A brush deck hangs on swinging links, and each link needs a pivot that can be taken out when the deck is removed. From the inner face of the fixed lug: the lug is 6 mm thick with a 10.2 mm hole, and the link's polymer bush, 10.04 mm in bore, runs from 6.5 to 15.5 mm. The joint is supported on the lug's side only. If the deck strikes something, the link can pull with 700 N. It works in carpet dust and occasional damp, swinging through about 17°. There are eight in a machine, so 3,200 a year.

The pin has to hold from one side, so bending counts more than shear. From the middle of the lug to the middle of the bush is 8 mm, which gives 5.6 Nm and 58 MPa in a 9.96 mm shank. C45 takes that easily and gives the bush a firm running surface.

A 14 mm head, 3 mm thick, keeps the link on, and a DIN 6799 clip in an 8 mm groove sits against the lug's inner face. Head and groove are 16 mm apart, so the stack of lug and bush keeps some end play and can't bind. The clip comes off with a screwdriver, and the pin draws out on the head's side.

The other end is chamfered to find the bush. It is turned from bar in one piece, tumbled, and zinc plated against damp.

The model, in build123d:

```python
"""Link pin."""

import functools
import math
from build123d import *

THICK_PLATE = 6
LINK_T = 8
PIN_D = 10
ADD = Mode.ADD
Z = Vector(0, 0, 1)


def outline(*corners, inset=0):
    """A face through corners (u, v) or (u, v, radius). With inset, every side and round moves in by so much."""
    points = [Vector(c[0], c[1]) for c in corners]
    turn = math.copysign(1, sum(a.cross(b).Z for a, b in zip(points, points[1:] + points[:1])))
    runs = []
    for k, corner in enumerate(corners):
        a, b = (points[k] - points[k - 1]).normalized(), (points[(k + 1) % len(points)] - points[k]).normalized()
        at = points[k] + Z.cross(a + b) * (turn * inset / (1 + a.dot(b)))
        radius = corner[2] - inset * turn * math.copysign(1, a.cross(b).Z) if any(corner[2:]) else 0
        half = math.radians(a.get_angle(b)) / 2
        crown = at + (b - a).normalized() * radius * (1 / math.cos(half) - 1)
        runs.append([at - a * radius * math.tan(half), crown, at + b * radius * math.tan(half)] if radius > 0 else [at])
    edges = []
    for run, after in zip(runs, runs[1:] + runs[:1]):
        edges += [Edge.make_three_point_arc(*run)] if len(run) > 1 else []
        edges += [Edge.make_line(run[-1], after[0])] if (run[-1] - after[0]).length > 1e-6 else []
    return Face(Wire(edges))


def turned(*profile, mode=ADD):
    """Revolves an (r, z) profile about z."""
    revolve(Plane.XZ * outline(*profile), Axis.Z, mode=mode)


def pin_shape(grip):
    """A headed pin; its groove, for a DIN 6799 clip 8, ends at z = 0."""
    r = PIN_D / 2 - 0.02
    return [(r - 0.5, -3.6), (r, -3.1), (r, -1.05), (4, -1.05), (4, 0), (r, 0), (r, grip), (7, grip), (7, grip + 2.5), (6.5, grip + 3)]


LINK_GRIP = THICK_PLATE + LINK_T + 2


@functools.cache
def make_link_pin():
    with BuildPart() as part:
        turned((0, -3.6), *pin_shape(LINK_GRIP), (0, LINK_GRIP + 3))
    return part.part


result = make_link_pin()
```
